A cradle with a 2 t welding table tilts on two stub shafts, one on each side; 240 a year. Lengths below run outward from the cradle's side face.

- The side plate is 40 thick, with a 70 bore. The cradle's top plate butts against its inner face, with its underside 25 above the shaft's axis, and so covers the top of the bore there.
- On one side a 40 thick gear lies against that face and is centred on the shaft by its 90 bore.
- A bronze bush, 69.92 inside once pressed in, runs from 41 to 93. Its flange faces the cradle, and the end float there is 0.3.
- The bearing block's outer eye is 42 across and ends at 105. An angle dial is fixed to the shaft's end, just outside it, by a central M8 screw.

The bush puts up to 44 kN on the shaft. Motion is slow, 0.4 rpm at most, and greased. The shaft must never work loose in the cradle, and both must run in line.

The bush reaction acts 67 mm out from the cradle, so the shaft bends most at the side face: 44 kN x 67 mm = 2.95 kN m, or 88 MPa on 70 mm. C45 bar carries that easily and gives a harder journal than mild steel. It is welded with preheat.

Each step turned on the bar has its own job. A 70.08 mm seat, 32 long, presses into the side plate and stops 8 mm short of its inner face, which leaves room for a fillet weld round three quarters of the bore; the cradle's top plate closes off the rest. A 7 mm bevel under the collar takes the outer weld; cut flush, it lets the gear seat. The collar is 89.95 mm across and 40.7 long: it centres the gear and leaves the 0.3 mm float. The 69.8 mm journal has 0.12 mm of play. A 40 mm tip passes the eye and stands 1 mm proud, tapped M8 for the dial.

Collar and journal keep turning stock until the cradle is welded and stress-relieved, and are then finished in line.

CAD program (build123d, mm):

```python
"""Trunnion. Seat, collar, journal and tip; z = 0 lies on the cradle's side."""

from build123d import *

PITCH = {4: 0.7, 6: 1, 8: 1.25, 10: 1.5, 12: 1.75, 16: 2, 20: 2.5}
CORE = {4: 3.3, 6: 5, 8: 6.8, 10: 8.5, 12: 10.2, 16: 14, 20: 17.5}  # tap drills
LEAD_IN = 1
BLOCK_Y = 500
BLOCK_W = 60
JOURNAL, JOURNAL_PLAY, JOURNAL_END = 70, 0.2, 93  # the bush closes in by 0.08 when it is pressed
BUSH_FLANGE_T = 4
PRESS = 0.08
SLIP = 0.05
END_FLOAT = 0.3
TRUNNION_SEAT_L, TRUNNION_COLLAR, TRUNNION_TIP, TRUNNION_L = 32, 90, 40, 106
TRUNNION_BEVEL = 7  # a groove weld fills it and is cut flush with the collar, so that the sector seats; a fillet weld holds the inner end
DIAL_SCREW = 8
CRADLE_W = 850
ALONG = {"x": Rot(0, 90, 0), "y": Rot(-90, 0, 0), "z": Rot(0, 0, 0)}


def barrel(axis, d, start, end, at=(0, 0, 0), mode=Mode.ADD):
    """A cylinder along an axis through at."""
    with Locations(Pos(at) * ALONG[axis] * Pos(0, 0, (start + end) / 2)):
        Cylinder(d / 2, abs(end - start), mode=mode)


def blind_thread(axis, d, face, inward, depth, at):
    """A tapped hole, drilled three pitches deeper than its thread."""
    barrel(axis, d, face, face + inward * depth, at, Mode.SUBTRACT)
    barrel(axis, CORE[d], face, face + inward * (depth + 3 * PITCH[d]), at, Mode.SUBTRACT)


COLLAR_L = BLOCK_Y - BLOCK_W / 2 - BUSH_FLANGE_T - END_FLOAT - CRADLE_W / 2
TRUNNION_STEPS = ((JOURNAL + PRESS, -TRUNNION_SEAT_L, 0), (TRUNNION_COLLAR - SLIP, 0, COLLAR_L), (JOURNAL - JOURNAL_PLAY, COLLAR_L, JOURNAL_END), (TRUNNION_TIP, JOURNAL_END, TRUNNION_L))
DIAL_THREAD = 16

with BuildPart() as trunnion:
    for d, start, end in TRUNNION_STEPS:
        barrel("z", d, start, end)
    for z in (-TRUNNION_SEAT_L, 0, COLLAR_L, JOURNAL_END, TRUNNION_L):
        chamfer(trunnion.edges().filter_by(GeomType.CIRCLE).filter_by_position(Axis.Z, z - 0.01, z + 0.01).sort_by(SortBy.RADIUS)[-1], LEAD_IN if z else TRUNNION_BEVEL)
    blind_thread("z", DIAL_SCREW, TRUNNION_L, -1, DIAL_THREAD, (0, 0, 0))

result = trunnion.part
```
